The legs of an indoor clothes rack are painted tube, bent at the bottom corners. Each corner needs a foot that protects the floor.

- Tube: 16.14 mm across its paint, bent through 90 degrees from an upright into a floor bar, with a centre-line radius of 48 mm.
- A 4.2 mm hole lies on the diagonal, in the outer wall of the bend.
- The leg leans 13.5 degrees about the floor bar when open, and stands upright when folded. The foot must rest well in both positions.
- Folded, the next leg's tube is 24 mm away, centre to centre, and has feet too, so no foot may reach more than 12 mm from its own tube axis on that side.
- Load: 65 N down; it is also dragged across floors.
- Fitted by hand without tools, and it must stay on when the rack is lifted.
- 600,000 a year, one design for all corners.

Polypropylene is tough, cheap and springy enough to snap on, and kind to floors. The foot is moulded as a corner trough that is pushed onto the bend along its diagonal.

The trough's seat is 16.04 mm wide, so it grips the paint. Its lips rise past the widest part of the tube and close in by 0.25 mm a side. Two claws over the floor bar reach in 0.6 mm a side and resist lifting; windows in the sole let the mould form their undersides.

A peg about 3.5 mm thick enters the hole in the bend by 3.5 mm and stops the foot from creeping along the tube.

The lower edges are rounded by 9.3 mm, so the foot rests on a curve whether the leg leans or stands upright. The sole is 4 mm thick under the tube, where it wears, and the side walls are about 2 mm. The square corner is hollow, with a rib that backs up the bend.

The part in CadQuery (millimetres):

```python
"""Foot."""

from math import radians, sqrt, tan
import cadquery as cq

TUBE, TUBE_BEND = 16, 48
DRAFT = 1
FOOT_ARM, FOOT_R, FOOT_CORNER, FOOT_SIDE, FOOT_DRAFT = 74, 10, 12, 4.5, 0.6
SOLE = 2  # the wall on the floor is so much thicker
FOOT_WALL, FOOT_SEAT, FOOT_RIB, LIP, LIP_H, LEAD_IN = 2.6, TUBE + 0.04, 1.6, 0.25, 3, 1  # the seat grips the coat
CLAW, CLAW_AT, CLAW_L, CLAW_H, WINDOW = 0.6, 44.5, 7, 3.2, 1.6  # two claws over the floor bar
PEG = 3.9
PEG_IN = 3.5
BEND_APEX = TUBE_BEND * (sqrt(2) - 1)


def point(place, x=0, y=0, z=0):
    return (place * cq.Location((x, y, z))).toTuple()[0]


# a foot opens toward +Z; its upright and its floor arm each run along their own Z
ARMS = cq.Location((0, 0, 0), (1, 0, 0), 45), cq.Location((0, 0, 0), (1, 0, 0), -45)


def foot_body(r, corner):
    """The square corner round a bend, r off the tube's axis, with round edges and sides that open upward."""
    far, tip, taper = 2 * FOOT_ARM, -r * sqrt(2), tan(radians(FOOT_DRAFT))
    sides = (
        cq.Workplane("XZ")
        .polyline([(way * (r + (z - BEND_APEX) * taper), z) for way, z in ((-1, -far), (1, -far), (1, far), (-1, far))])
        .close()
        .extrude(far, both=True)
    )
    return (
        cq.Workplane("YZ")
        .polyline([(0, tip), (far, far + tip), (-far, far + tip)])
        .close()
        .extrude(2 * r, both=True)
        .edges("|X")
        .edges("<Z")
        .fillet(corner)
        .intersect(sides)
        .edges()
        .filter(lambda e: e.Center().z < FOOT_ARM and abs(e.Center().x) > r / 2)
        .fillet(0.93 * r)
    )


def foot_opening():
    """All that lies beyond the foot's rim: the inside of the bend, and the ends of the arms."""
    far = 3 * FOOT_ARM
    inner, outer = (point(ARMS[1], 0, y, FOOT_ARM)[1:] for y in (-FOOT_SIDE, FOOT_R + 2 * SOLE))
    rim = [inner, outer, (far, outer[1]), (far, far)]
    return (
        cq.Workplane("YZ")
        .polyline([(0, FOOT_SIDE * sqrt(2)), *rim, *[(-y, z) for y, z in reversed(rim)]])
        .close()
        .extrude(far, both=True)
        .edges("|X")
        .edges("<Z")
        .fillet(TUBE_BEND - FOOT_SIDE)
    )


def foot_room():
    """The hollow corner with its rib and peg, and the seat of the tube with its lips and claws."""
    end, mouth = FOOT_ARM + 1, FOOT_SEAT / 2 - LIP
    lip = [
        (mouth, sqrt((FOOT_SEAT / 2) ** 2 - mouth**2)),
        (mouth, LIP_H),
        (mouth + LEAD_IN, 2 * LIP_H),
        (mouth + LEAD_IN, TUBE),
    ]
    floor = cq.Workplane("XY", origin=(0, 0, -FOOT_CORNER))
    rib = floor.rect(2 * FOOT_R, FOOT_RIB).extrude(FOOT_CORNER + BEND_APEX, taper=DRAFT / 2)

    path = (
        cq.Workplane("YZ")
        .moveTo(*point(ARMS[0], z=end)[1:])
        .lineTo(*point(ARMS[0], z=TUBE_BEND)[1:])
        .threePointArc((0, BEND_APEX), point(ARMS[1], z=TUBE_BEND)[1:])
        .lineTo(*point(ARMS[1], z=end)[1:])
    )
    seat = (
        cq.Workplane(cq.Plane(ARMS[0]))
        .workplane(offset=end)
        .polyline([*lip, *[(-x, y) for x, y in reversed(lip)]])
        .threePointArc((0, -FOOT_SEAT / 2), lip[0])
        .close()
        .sweep(path, transition="transformed")
    )

    peg = (
        cq.Workplane("XY", origin=(0, 0, -FOOT_CORNER))
        .circle(PEG / 2)
        .extrude(FOOT_CORNER + BEND_APEX - TUBE / 2 + PEG_IN, taper=DRAFT / 2)
    )

    tip = FOOT_SEAT / 2 - CLAW
    claws = (
        cq.Workplane(cq.Plane(ARMS[1]))
        .polyline([
            (tip, -CLAW_H),
            (tip, -CLAW_H - CLAW),
            (tip + CLAW, -FOOT_SIDE),
            (FOOT_R - 1, -FOOT_SIDE),
            (FOOT_R - 1, -CLAW_H),
        ])
        .close()
        .extrude(FOOT_ARM)
        .mirror("YZ", union=True)
        .intersect(cq.Workplane("XY").box(2 * FOOT_R, CLAW_L, 2 * FOOT_ARM).translate((0, CLAW_AT, 0)))
    )
    return foot_body(FOOT_R - FOOT_WALL, FOOT_CORNER - FOOT_WALL).cut(rib).union(seat).cut(peg).cut(claws)


def foot_windows():
    """The openings in the sole through which the mould forms the undersides of the claws."""
    depth = FOOT_ARM / 2
    flare = 2 * depth * tan(radians(DRAFT))
    below = (
        cq.Workplane(cq.Plane(point(ARMS[1], y=-CLAW_H), (1, 0, 0), point(ARMS[1], y=1)))
        .rect(4 * FOOT_ARM, 4 * FOOT_ARM)
        .extrude(FOOT_ARM)
    )
    return (
        cq.Workplane("XY", origin=((FOOT_SEAT - WINDOW + 0.1) / 2, CLAW_AT, FOOT_ARM * 0.75))
        .rect(WINDOW, CLAW_L)
        .workplane(offset=-depth)
        .rect(WINDOW + flare, CLAW_L + flare)
        .loft()
        .intersect(below)
        .mirror("YZ", union=True)
    )


result = (
    foot_body(FOOT_R, FOOT_CORNER)
    .translate(point(ARMS[0], z=-SOLE))
    .cut(foot_opening())
    .cut(foot_room())
    .cut(foot_windows())
)
```
